I need the covering for the middle section of a heavy transporter's steel deck. It keeps stiff steel load bases from sliding and beds them where they are rough by up to 2 mm.

With the deck's centre as datum, the section is 3000 mm wide and ends at y = ±580, where the coverings of the next sections begin. A service hatch opening, 420 mm across the vehicle and 880 mm along it with 15 mm corner radii, is centred on the datum. Its lid must lift out without disturbing the covering. Loads press with up to 0.12 MPa, and the vehicle brakes at 0.7 m/s². It works indoors, on dusty floors. One per vehicle, 12 a year.

Braking at 0.7 m/s² needs a friction of only 0.07, but dusty steel on steel is a poor thing to rely on. Natural rubber grips far better and yields over rough spots. At 10 mm thick, a 2 mm high spot is a fifth of the mat's depth, so the rest of the base can still bear.

The mat is cut flat from sheet, which needs no mould for 12 a year. It is 3000 x 1157 mm: full deck width, but 1.5 mm short of each seam. With the same allowance on its neighbour, that leaves a 3 mm gap, so cutting errors don't make the edges ride up on each other. The 420 x 880 mm window follows the hatch opening, corner radii included, so the lid comes straight up. There are no screw holes; the mat is bonded down, which keeps hard heads away from the load.

The part in FreeCAD (millimetres):

```python
"""Centre mat."""

import FreeCAD as App
import Part
from FreeCAD import Vector

WIDTH = 3000
MAT_T, MAT_GAP = 10, 3
GIRDER_IN = 580
HATCH_W = 420
HATCH_R = 15
CENTRE_HATCH = (0, 880)


def window(point, size, r, t):
    x, y = point
    w, h = size
    box = Part.makeBox(w, h, t, Vector(x - w / 2, y - h / 2, 0))
    upright = [e for e in box.Edges if e.BoundBox.ZLength > t / 2]
    return box.makeFillet(r, upright)


def span(x0, x1, y0, y1, t):
    return Part.makeBox(x1 - x0, y1 - y0, t, Vector(x0, y0, 0))


y0 = -GIRDER_IN
y1 = GIRDER_IN
t = MAT_T
gap = MAT_GAP

middle, length = CENTRE_HATCH
panel = span(-WIDTH / 2, WIDTH / 2, y0 + gap / 2 - middle, y1 - gap / 2 - middle, t)
panel = panel.cut(window((0, 0), (HATCH_W, length), HATCH_R, t))

result = panel
Part.show(result)
```
